To count a dose from the moment liquid arrives, a sampler senses water through the wall of its soft suction tube, using a pair of electrodes, one on each side. The tube is 8 mm in outside diameter and lies along a plastic body's slot, 121 mm long, 8.6 mm wide and 20 mm deep. Measured from the slot's middle, a 1.5 mm lead comes down to each electrode 47.5 mm toward one end, above the slot. The electrodes must touch the tube and cover most of its length in the slot. Traces of sewer gas reach them. With two in each sampler, 400 are needed a year.

The signal grows with the area facing the tube, so the plate takes 115 mm of the slot's length, 3 mm short at each end. The tube faces only 8 mm of the plate's height. The plate still fills the slot's 20 mm depth, so that it stands on the floor and faces the tube however high that lies. Copper takes solder directly and is laser cut flat, with no bend. A 5 µm tin coat slows the blackening that sewer gas causes.

The thickness comes from the slot: two plates of 0.5 mm leave 7.6 mm for the 8 mm tube, so it is nipped by 0.4 mm and touches both sides.

A tag 6 mm wide stands 6 mm above the long edge, 47.5 mm from the middle. It brings the solder joint out of the slot, away from the plastic and the tube. Corners are rounded 1 mm so they do not cut the tube when it is laid in. The rounding does not blunt the long edges, which the tube is pressed past, so all edges are deburred before tinning.

The part in FreeCAD (millimetres):

```python
"""Electrode, drawn lying flat: x runs along the slot from its middle, and +y points up out of the slot."""

import FreeCAD as App
import Part
from FreeCAD import Vector

ELECTRODE_L = 115
ELECTRODE_H = 20
ELECTRODE_T = 0.5
ELECTRODE_TAG = 6
TAG_X = ELECTRODE_L / 2 - 10


plate = Part.makeBox(ELECTRODE_L, ELECTRODE_H, ELECTRODE_T,
                     Vector(-ELECTRODE_L / 2, -ELECTRODE_H / 2, 0))
tag = Part.makeBox(ELECTRODE_TAG, 2 * ELECTRODE_TAG, ELECTRODE_T,
                   Vector(TAG_X - ELECTRODE_TAG / 2, ELECTRODE_H / 2 - ELECTRODE_TAG, 0))  # solder tag
plate = plate.fuse(tag).removeSplitter()

corners = [e for e in plate.Edges if e.BoundBox.ZLength > ELECTRODE_T / 2]
plate = plate.makeFillet(1, corners)

result = plate
Part.show(result)
```
